This is the single tinted shield of a pair of sport sunglasses, tint category 3. It covers both eyes, at least 50 mm high and 110 mm wide, and has to let air through. Datum: centre of its front face at the lower edge, z up.

The frame's bar lies behind it, facing a cylinder of 94.5 mm radius, underside at z 53 in the middle and 51.9 at x 48. From the bar come:
- a tab 5.5 mm wide, underside at z 53.4, with a barb in front down to z 52.0;
- pegs 4.6 mm wide at x ±36.7, z 52.05 to 53.55;
- end blocks, z 39 to 51, with grooves whose lips start 38.95 degrees round from the centre and whose floors are at 40.

A nose carrier snaps in from below. Its 1.6 mm wide groove has a floor 16.3 mm off centre at z 4 and 2.4 mm at z 29.7; its feet end there on faces rising outward at 36 degrees.

Changed by hand; 1.5 m drops; sweat. 50,000 a year.

Drops and snapping call for polycarbonate. One outline at this volume pays for moulding it to shape between polished faces, with a hard coat after. A thickness of 1.5 mm leaves 0.1 mm in the carrier's groove, and the front radius of 96 mm follows the bar.

The top notch flares 5 degrees to centre on the tab. Its floor stands at z 53.55, 0.15 mm above the tab's underside, so the frame stays sprung against it; a chamfer there meets the barb. The windows have 0.5 mm each side of the pegs and 0.25 mm below. The upper corners end at 39.7 degrees, 1.3 mm behind the lips and short of the groove floors. Below the end blocks the shield widens to 130 mm.

In the nose notch, two 1 mm shoulders catch the carrier's feet, with rounded roots against cracks. Two vents, 32 x 2 mm, sit at z 48.8, clear of the bar.

The part in FreeCAD (millimetres):

```python
"""Shield lens."""

import math
import FreeCAD as App
import Part
from FreeCAD import Vector

PRELOAD = 0.15  # the brow is a spring, drawn so far into the lens
REACH = 100  # length of a cut that goes right through
LENS_R, LENS_T = 96, 1.5  # smoke-tinted in the melt, and hard coated
LENS_BACK = LENS_R - LENS_T
LENS_TOP = [(33, 56.3), (55.5, 55), (61, 50), (65, 50)]  # x, z
LENS_RIM = [(63.5, 24), (58, 9), (46, 2), (28, 0)]  # x, z
VENT_AT, VENT_L, VENT_W = (27, 48.8), 32, 2
LENS_EDGE = 0.5  # radius of the rim toward the cheeks
SHOULDER, SHOULDER_SLOPE, RELIEF_H, NOTCH_MOUTH = 1, 36, 1.4, 19  # catches, nearly square to the carrier's legs, which wedge on them
LUG_GAP, LUG_R = 0.5, 1  # under the end blocks, and the radius there
NOTCH_FLARE, NOTCH_LEAD = 5, (1, 0.9, 0.3)  # the notch centres the lens on the tab; its lead-in: run, rise, and to each side
NOTCH_TOP, NOTCH_R = 29.7, 3.2
WINDOW_GAP = (0.5, 0.25)  # beside and under each peg, for flexing
BROW_TOP = 57
BROW_EDGE = 0.4
RAMP_R = 3
BLOCK_BOTTOM = 39
LUG_ANGLE = 39.7
TAB_W = 5.5
TAB_H = 3.4
TAB_R = 0.8
TAB_Z = 53.4
PEG_X = 36.7
PEG_W = 4.6
PEG_Z = 52.8
PEG_H = 1.5
NOSE_FOOT = 4
NOSE_HALF = 17.5
NOSE_SLOPE = 28
NOSE_GROOVE = 1.3


def tan(angle):
    return math.tan(math.radians(angle))


def polar(radius, angle):
    """A point in plan, by its radius and angle about the lens's axis."""
    return radius * math.sin(math.radians(angle)), LENS_R - radius * math.cos(math.radians(angle))


def across(y, *points):
    """The points (x, z) in the upright plane at y."""
    return [Vector(x, y, z) for x, z in points]


def edges_at(body, *points):
    """The body's edges nearest to the points."""
    return [min(body.Edges, key=lambda e: e.distToShape(Part.Vertex(*point))[0]) for point in points]


def leg_x(z):
    """Where a leg of the nose notch passes height z."""
    return NOSE_HALF - (z - NOSE_FOOT) * tan(NOSE_SLOPE) - NOSE_GROOVE / math.cos(math.radians(NOSE_SLOPE))


def lens_y(radius, x):
    """Where a circle about the lens's axis passes x."""
    return LENS_R - math.sqrt(radius**2 - x**2)


def tab_notch(y, drop=0, wider=0):
    """The notch in the lens's top edge, as a wire at y."""
    floor, rise, low = TAB_Z + PRELOAD - drop, 2 * TAB_H, TAB_W / 2 + wider
    high = low + rise * tan(NOTCH_FLARE)
    # the round corner, from the floor to the flank
    turn = math.radians(90 - NOTCH_FLARE)
    setback = TAB_R * math.tan(turn / 2)
    corner = [
        (low - setback, floor),
        (low - setback + TAB_R * math.sin(turn / 2), floor + TAB_R - TAB_R * math.cos(turn / 2)),
        (low + setback * math.cos(turn), floor + setback * math.sin(turn)),
    ]
    right = across(y, *corner, (high, floor + rise))
    left = across(y, *[(-x, z) for x, z in corner], (-high, floor + rise))
    return Part.Wire(
        [
            Part.LineSegment(left[0], right[0]).toShape(),
            Part.Arc(*right[:3]).toShape(),
            Part.LineSegment(right[2], right[3]).toShape(),
            Part.LineSegment(right[3], left[3]).toShape(),
            Part.LineSegment(left[3], left[2]).toShape(),
            Part.Arc(left[2], left[1], left[0]).toShape(),
        ]
    )


# the root and tip of a shoulder in the nose notch
root = (leg_x(NOSE_FOOT), NOSE_FOOT)
tip = (
    root[0] - SHOULDER * math.cos(math.radians(SHOULDER_SLOPE)),
    root[1] - SHOULDER * math.sin(math.radians(SHOULDER_SLOPE)),
)
relief, shelf = NOSE_FOOT + RELIEF_H, BLOCK_BOTTOM - LUG_GAP
run, rise, wider = NOTCH_LEAD

# the top edge is an arc, level in the middle
crown = BROW_TOP - BROW_EDGE / 2
top_x, top_z = LENS_TOP[0]
crown_r = (top_x**2 + (crown - top_z) ** 2) / (2 * (crown - top_z))
top_mid = (top_x / 2, crown - crown_r + math.sqrt(crown_r**2 - (top_x / 2) ** 2))

# right half of the outline
through = Vector(0, REACH, 0)
top = across(-1, (0, crown), top_mid, LENS_TOP[0])
side_start = (LENS_TOP[-1][0], shelf - 2 * LUG_R)
side = across(-1, *LENS_TOP, side_start)
rim = Part.BSplineCurve()
rim.interpolate(
    Points=across(-1, side_start, *LENS_RIM),
    InitialTangent=Vector(0, 0, -1),
    FinalTangent=Vector(-1, 0, 0),
)
shoulder = across(
    -1,
    LENS_RIM[-1],
    (NOTCH_MOUTH, 0),
    (tip[0] + LENS_EDGE / 2, tip[1] - LENS_EDGE),
    tip,
    root,
)
leg = across(-1, (leg_x(relief), relief), (leg_x(NOTCH_TOP), NOTCH_TOP), (0, NOTCH_TOP), (0, crown))

# round root, against cracks; its arc leaves the shoulder at a tangent
chord = leg[0] - shoulder[-1]
halfway = (shoulder[-1] - shoulder[-2]).normalize() + Vector(chord).normalize()
root_mid = shoulder[-1] + halfway * (chord.Length / halfway.Length**2)

outline = Part.Wire(
    [Part.Arc(*top).toShape()]
    + [Part.LineSegment(a, b).toShape() for a, b in zip(side, side[1:])]
    + [rim.toShape()]
    + [Part.LineSegment(a, b).toShape() for a, b in zip(shoulder, shoulder[1:])]
    + [Part.Arc(shoulder[-1], root_mid, leg[0]).toShape()]
    + [Part.LineSegment(a, b).toShape() for a, b in zip(leg, leg[1:])]
)
outline = Part.Face(outline).extrude(through)
outline = outline.makeFillet(
    RAMP_R, edges_at(outline, (LENS_TOP[1][0], 0, LENS_TOP[1][1]), (NOTCH_MOUTH, 0, 0))
)
outline = outline.makeFillet(NOTCH_R, edges_at(outline, (leg_x(NOTCH_TOP), 0, NOTCH_TOP)))

window_w, window_h = PEG_W + 2 * WINDOW_GAP[0], PEG_H + WINDOW_GAP[1]
window = Part.makeBox(
    window_w, REACH, window_h, Vector(PEG_X - window_w / 2, -1, PEG_Z + PEG_H / 2 - window_h)
)
window = window.makeFillet(
    WINDOW_GAP[0] if WINDOW_GAP[0] < WINDOW_GAP[1] else WINDOW_GAP[0],
    [e for e in window.Edges if abs(e.Vertexes[0].Y - e.Vertexes[1].Y) > 1],
)

x, z = VENT_AT
vent_r, vent_x = VENT_W / 2, (VENT_L - VENT_W) / 2
right = across(-1, (x + vent_x, z - vent_r), (x + vent_x + vent_r, z), (x + vent_x, z + vent_r))
left = across(-1, (x - vent_x, z + vent_r), (x - vent_x - vent_r, z), (x - vent_x, z - vent_r))
vent = Part.Wire(
    [
        Part.Arc(*right).toShape(),
        Part.LineSegment(right[2], left[0]).toShape(),
        Part.Arc(*left).toShape(),
        Part.LineSegment(left[2], right[0]).toShape(),
    ]
)
vent = Part.Face(vent).extrude(through)

outline = outline.cut(window).cut(vent)
outline = outline.fuse(outline.mirror(Vector(0, 0, 0), Vector(1, 0, 0)))
outline = outline.cut(Part.Face(tab_notch(-1)).extrude(through)).removeSplitter()

# all that lies between two radii about the lens's axis
axis_foot = Vector(0, LENS_R, -1)
shell = Part.makeCylinder(LENS_R, REACH, axis_foot).cut(Part.makeCylinder(LENS_BACK, REACH, axis_foot))
lens = outline.common(shell)

lead_in = Part.makeLoft([tab_notch(LENS_T - run), tab_notch(LENS_T + run, 2 * rise, 2 * wider)], True)
lens = lens.cut(lead_in)

# room for the end blocks
lug_at = (*polar(LENS_R, LUG_ANGLE), shelf)
lug = Part.makeBox(REACH, REACH / 5, REACH, Vector(0, -REACH / 10, 0))
lug.Placement = App.Placement(Vector(*lug_at), App.Rotation(Vector(0, 0, 1), LUG_ANGLE))
lug = lug.makeFillet(LUG_R, edges_at(lug, lug_at))
lens = lens.cut(lug).cut(lug.mirror(Vector(0, 0, 0), Vector(1, 0, 0)))

x = LENS_TOP[-1][0]
lens = lens.makeFillet(
    1.5 * LUG_R, edges_at(lens, *[(side * x, lens_y(LENS_R - LENS_T / 2, x), shelf) for side in (1, -1)])
)
x, z = LENS_RIM[1]
lens = lens.makeFillet(LENS_EDGE, edges_at(lens, *[(side * x, lens_y(LENS_BACK, x), z) for side in (1, -1)]))

result = lens
Part.show(result)
```
